A spring-steel hoop round the front of a mobile robot senses people. When it is pushed, its legs move inward or outward, and either movement must open a safety switch. This part, one on each leg, works the switch.

- Datum: the leg's inner face. The leg is 2 thick, with a 6.6 hole for a screw from outside.
- The switch stands above, with a roller 8 across whose middle lies 18 from the datum. Nuts set its height.
- The leg moves up to 6 mm each way before it meets steel.
- The switch opens at 1.5 of its 5.5 mm travel. It will be set to open after a further lift of 0.5, and must never bottom.
- It has to work whichever way round the part is screwed on.
- 400 a year.

Two directions of movement and one switch call for a valley: the roller rests at the bottom and climbs whichever way the leg goes. Turned as a groove round a bar, the valley is the same at every angle, so the part can't be screwed on wrongly. One M6 thread, 12 deep, holds it.

The bar is 25 mm S235, 32 long, zinc plated. The vee is centred 18 mm from the leg, 3.5 deep, with flanks at 30 degrees to the axis. The switch opens after 0.5 / tan 30° = 0.9 mm of leg movement.

The vee is 12.1 wide, so 6 mm of movement brings the roller just to the plain land beside it. There it has risen 2.9 mm. With the 1 mm already pressed in at rest, the switch uses 3.9 of its 5.5 mm, and the steel stops take the push instead of the switch.

The model, in build123d:

```python
"""Bumper cam. From the hoop's leg inward. Its land lifts the roller by less than the switch's travel."""

from math import radians, tan
from build123d import *

UP = (0, 0, 1)
CUT = Mode.SUBTRACT
PITCH = {3: 0.5, 4: 0.7, 5: 0.8, 6: 1, 8: 1.25, 10: 1.5, 12: 1.75}  # ISO 261 coarse threads
CAM_D = 25
CAM_L = 32
CAM_VEE = 18
CAM_DEPTH = 3.5
CAM_FLANK = 30


def at(point, z=UP, x=None):
    """The place of a piece whose own z runs along z."""
    return Location(Plane(origin=point, z_dir=z, x_dir=x))


def turned(profile, place=Location(), mode=Mode.ADD):
    """Revolves (diameter, z) corners about z. A third number is a chamfer."""
    with BuildSketch(Plane(place * Plane.XZ.location)) as section:
        Polygon(*[(p[0] / 2, p[1]) for p in profile], align=None)
        for p in profile:
            if len(p) > 2:
                chamfer(section.vertices().sort_by_distance((p[0] / 2, p[1], 0))[0], p[2])
    revolve(section.sketch, Axis(place.position, Plane(place).z_dir), mode=mode)


def tapped(d, depth, mouth, way):
    """A blind thread, with the tap drill's run-out and point."""
    core = round(d - PITCH[d] + 0.01, 1)
    floor = depth + 3 * PITCH[d]
    turned([(0, 0), (d, 0), (d, depth), (core, depth), (core, floor), (0, floor + 0.3 * core)], at(mouth, way), CUT)


half = CAM_DEPTH / tan(radians(CAM_FLANK))
with BuildPart() as cam:
    turned([(0, 0), (CAM_D, 0, 0.5), (CAM_D, CAM_VEE - half), (CAM_D - 2 * CAM_DEPTH, CAM_VEE), (CAM_D, CAM_VEE + half), (CAM_D, CAM_L, 1), (0, CAM_L)])
    tapped(6, 12, (0, 0, 0), UP)

result = cam.part
```
